Ring frames hold pressure housings in an underwater vehicle's chassis. Each frame opens along the horizontal plane through the hull's axis, so that housing and cables can be laid in; this part is one half. Sizes are from that axis.

- Housing: Ø290, wrapped in a rubber strip 5 thick that must be squeezed by 1.
- Four flat bars run lengthwise, 152 to 182 out to each side and 115 to 135 above and below. Each has a Ø9 hole for an M8 screw, 167 out.
- On each side, level with the axis and 172 out, the closed frame squeezes a rubber cable block into a room 30 wide and 56 high.
- The hull slides over the frame at radius 236.9.
- A frame carries up to 500 N in a lift.
- Sea water; eighty halves a year.

Both halves are the same piece, one turned by 180° about the hull's axis, so a single drawing covers all eighty. I cut it from 20 mm 6061 plate by laser and anodise it. The load is small; the thickness is there for the threads, as all screws enter the plate's edges. An M10 thread leaves 5 mm on each side.

The bore has radius 149, which squeezes the strip from 5 to 4. The outside is 233.5, so the hull passes by 3.4. Steps at height 115 carry the bars, with an M8 thread 18 deep under each, and run 9 further inward so that their rounded corners stay clear of the bar.

On one side an ear 60 high takes a long M10 screw; on the other the same screw of the second half finds its thread, 23 deep. Both stand 207 out, beyond the cable way. Three Ø48 holes lighten the ring.

The part in CadQuery (millimetres):

```python
"""Frame half. Its z is the hull's axis and y points up: sizes named _Y are measured along x, those named _Z along y."""

import cadquery as cq

FRAME_R, FRAME_T, FRAME_CORNER = 233.5, 20, 9
CLAMP_Y, CLAMP_EAR = 207, 60  # the screws that join two halves
CHANNEL_Y = 172
CHANNEL = (30, 56)
FRAME_HOLES, FRAME_HOLE_D = [(0, 191), (-72, 177), (72, 177)], 48
RAIL_Y, RAIL_Z = (152, 182), (115, 135)  # flat bars, at these distances from both middle planes; a housing passes between them
RAIL_MID_Y = sum(RAIL_Y) / 2
LINER_T, LINER_SQUEEZE = 5, 1
TUBE_D = 290
PITCH = {3: 0.5, 4: 0.7, 5: 0.8, 6: 1, 8: 1.25, 10: 1.5, 12: 1.75, 16: 2, 20: 2.5}
CLEAR = {3: 3.4, 4: 4.5, 5: 5.5, 6: 6.6, 8: 9, 10: 11}


def core_drill(size):
    return round(size - PITCH[size] + 0.001, 1)


def tapped(places, size, depth):
    """Blind tapped holes that go in from each place, drilled three pitches deeper."""
    thread = places.circle(size / 2).extrude(depth)
    core = places.circle(core_drill(size) / 2).extrude(depth + 3 * PITCH[size])
    return thread.union(core)


SEAT_R = TUBE_D / 2 + LINER_T - LINER_SQUEEZE


def rounded_blocks(points, width, height):
    """Blocks as thick as the frame, with rounded corners."""
    return (
        cq.Workplane("XY")
        .pushPoints(points)
        .box(width, height, FRAME_T)
        .edges("|Z")
        .fillet(FRAME_CORNER)
    )


def frame_body():
    """Half a ring with a step for each rail, a cable way on each side and one ear. Two halves, turned, make a frame."""
    steps = [(side * (RAIL_Y[0] - FRAME_CORNER + 100), RAIL_Z[0] + 100) for side in (-1, 1)]
    ear = [(CLAMP_Y - 19 + 100, CLAMP_EAR + 100)]
    return (
        cq.Workplane("XY")
        .moveTo(SEAT_R, 0)
        .lineTo(FRAME_R, 0)
        .threePointArc((0, FRAME_R), (-FRAME_R, 0))
        .lineTo(-SEAT_R, 0)
        .threePointArc((0, SEAT_R), (SEAT_R, 0))
        .close()
        .extrude(FRAME_T / 2, both=True)
        .cut(rounded_blocks(steps, 200, 200))
        .cut(rounded_blocks(ear, 200, 200))
        .cut(rounded_blocks([(-CHANNEL_Y, 0), (CHANNEL_Y, 0)], *CHANNEL))
    )


FRAME_RAIL_HOLES = cq.Workplane("XZ", origin=(0, RAIL_Z[0], 0)).pushPoints([(-RAIL_MID_Y, 0), (RAIL_MID_Y, 0)])
FRAME_EAR_HOLE = cq.Workplane("XZ", origin=(CLAMP_Y, CLAMP_EAR, 0))
FRAME_CLAMP_HOLE = cq.Workplane("ZX", origin=(-CLAMP_Y, 0, 0))

frame_holes = (
    cq.Workplane("XY")
    .pushPoints(FRAME_HOLES)
    .circle(FRAME_HOLE_D / 2)
    .extrude(FRAME_T / 2, both=True)
)

half = (
    frame_body()
    .cut(frame_holes)
    .cut(tapped(FRAME_RAIL_HOLES, 8, 18))
    .cut(FRAME_EAR_HOLE.circle(CLEAR[10] / 2).extrude(CLAMP_EAR))
    .cut(tapped(FRAME_CLAMP_HOLE, 10, 23))
)

result = half
```
